The front wall of a spraying drone's electronics bay holds the status lamp that the pilot watches.

- The wall stands between two flat decks, 48 mm apart face to face, each 2 mm thick.
- Each deck has two slots for it, 16 x 2.4 mm with round ends, centred 28 mm either side of the middle.
- Hinge blocks leave 136 mm of width, but their latch knobs, drawn back to fold the arms, leave only 113 mm at the wall.
- The lamp's lens is 7.8 mm across and comes through at the centre, 2.5 mm long before it rounds off. Its 24 x 24 mm body is glued behind.
- Nothing may stand proud of the decks.
- It carries no flight load, but sees mist and rinsing.
- It must go in without screws as the upper deck is lowered.
- One per aircraft, 150 a year.

With no flight load and four slots waiting, the panel can hold itself. I use 2 mm phenolic laminate, which does not corrode, gives the lamp's glue a flat face and fits the 2.4 mm slots. It is routed to outline.

The body is 110 x 47.8 mm, so the decks meet their own supports before they squeeze it. Four tabs, 14 mm wide, bring the height to 51.8 mm. They fill the decks' thickness without standing proud, and are trapped once the upper deck is on.

A router cannot cut a sharp inside corner. Round reliefs of 1.5 mm radius beside each tab clear the corners, so the panel doesn't ride up on the slots' ends.

The central 8 mm hole gives the lens 0.1 mm all round.

The model, in FreeCAD:

```python
"""Lamp panel, drawn lying flat: X runs along the wall, Y is up, and the lamp is glued to the face at Z = 0."""

import FreeCAD as App
import Part
from FreeCAD import Vector

PLATE = 2
SHEET = 2
GAP = 48
PANEL_W = 110
TAB_W = 14
TAB_AT = 28
LAMP_D = 8


def panel_outline():
    """A panel between two hinges; its four tabs are trapped in the plates."""
    x = PANEL_W / 2
    y = -(GAP - 0.2) / 2
    edges = []
    start = Vector(-x, y, 0)
    for tab_x in (-TAB_AT, TAB_AT):
        left = tab_x - TAB_W / 2
        right = tab_x + TAB_W / 2
        root_left = Vector(left, y, 0)
        root_right = Vector(right, y, 0)
        relief_start = Vector(left - 3, y, 0)
        relief_end = Vector(right + 3, y, 0)
        tab = Part.makePolygon([
            root_left,
            Vector(left, y - PLATE, 0),
            Vector(right, y - PLATE, 0),
            root_right,
        ])
        # cutter reliefs at the tabs' roots
        relief_left = Part.Arc(relief_start, Vector(left - 1.5, y + 1.5, 0), root_left)
        relief_right = Part.Arc(root_right, Vector(right + 1.5, y + 1.5, 0), relief_end)
        edges.append(Part.LineSegment(start, relief_start).toShape())
        edges.append(relief_left.toShape())
        edges.extend(tab.Edges)
        edges.append(relief_right.toShape())
        start = relief_end
    edges.extend(Part.makePolygon([start, Vector(x, y, 0), Vector(x, -y, 0)]).Edges)

    # the other long side and end are the same, turned half round
    half = Part.Wire(edges)
    other_half = half.rotated(Vector(0, 0, 0), Vector(0, 0, 1), 180)
    return Part.Face(Part.Wire(half.Edges + other_half.Edges))


panel = panel_outline().extrude(Vector(0, 0, SHEET))
panel = panel.cut(Part.makeCylinder(LAMP_D / 2, SHEET + 2, Vector(0, 0, -1)))

result = panel
Part.show(result)
```
